Trim for a toy robot's legs: at thigh, knee and ankle the front should look like a finned motor housing. One shape has to serve all six places, 600,000 a year.

- It lies on a flat, upright face.
- Each place has a seat for a round peg at its centre: a 3.1 mm hole in the thigh, and at the ankle a slot, 3.1 mm wide there and closed at the top.
- At thigh and knee, frames round it leave an opening 29.1 mm wide. Their nearest cross-bar is 16.3 mm from the peg's centre, above or below. The ankle has no frame, only a ledge 16.3 mm below the peg's centre.
- A cover passes in front of some of them, 19.4 mm from the leg's middle plane; the flat face is 12 mm from that plane.
- It carries no load but knocks. No fastener may show, and sink marks would spoil the front.

The cap is a slice of a drum, 29 mm wide and 32 mm high, so it fills the frames' opening with a small gap. It is moulded in black ABS and parted on its flat back.

Six ribs, about 1.5 mm thick above the drum and at a pitch of 5.4 mm, give the finned look. They stand 2.2 mm above the drum at the middle, which makes 6.8 mm in all and stays under the cover. Both drum and ribs end on low skirts, so there are no feather edges at top and bottom.

A solid slice would be 4.6 mm thick and would sink. A pocket with sloping edges wouldn't cure it: from 1.8 mm at the middle, the wall would grow to 3.2 mm at the sides and 2.9 mm at the ends. So the pocket in the back follows the drum 1.8 mm under its face, out to 1.4 mm from the sides and 2 mm from the ends. A solid 3 mm peg on the 1.8 mm wall would also mark the front, so the peg has a 1.4 mm hole, 5 mm deep from its tip, which leaves it a wall of 0.8 mm.

One 3 mm peg reaches 2.2 mm behind the back and locates the cap. Cement holds it, since nothing pulls on it, and the frames, or the ledge at the ankle, keep it from turning while the cement sets.

The part in CadQuery (millimetres):

```python
"""Rib cap. The ribbed face of an imitation servo, at thigh, knee and ankle."""

import math
import cadquery as cq

DRAFT = 1
RIB_DRAFT = 0.6
CORE_X = 14.5
CAP_HALF, CAP_RISE, CAP_RIB, RIB_PITCH, RIB_COUNT, RIB_T = 16, 4.6, 2.2, 5.4, 6, 1.7


def tan(degrees):
    return math.tan(math.radians(degrees))


def cap_segment(x, width, half, rise, skirt):
    """A slice of a drum that stands rise in front of y = 0, on a low skirt."""
    radius = (half**2 + (rise - skirt) ** 2) / (2 * (rise - skirt))
    drum = cq.Workplane("YZ").center(radius - rise, 0).circle(radius).extrude(20, both=True)
    return cq.Workplane("XZ").center(x, 0).rect(width, 2 * half).extrude(10, taper=DRAFT).intersect(drum)


def cap_pocket():
    """Follows the drum 1.8 under its face, so that the wall is even and the front doesn't sink."""
    return cap_segment(0, 2 * CORE_X - 2.8, CAP_HALF - 2, CAP_RISE - 1.8, 0.1)


cap = cap_segment(0, 2 * CORE_X, CAP_HALF, CAP_RISE, 1.2)
for k in range(RIB_COUNT):
    cap = cap.union(
        cap_segment((k - (RIB_COUNT - 1) / 2) * RIB_PITCH, RIB_T, CAP_HALF - 1.2, CAP_RISE + CAP_RIB, 2.3)
    )
cap = cap.cut(cap_pocket())

peg = cq.Workplane("XZ", origin=(0, 2.2, 0)).circle(3 / 2).extrude(2.2 + CAP_RISE - 1)
cap = cap.union(peg)

depth = 2.2 + CAP_RISE - 1.8
core = cq.Solid.makeCone(
    1.4 / 2, 1.4 / 2 - depth * tan(RIB_DRAFT), depth, cq.Vector(0, 2.2, 0), cq.Vector(0, -1, 0)
)
cap = cap.cut(cq.Workplane(obj=core))  # cores the peg, which would else mark the front

result = cap
```
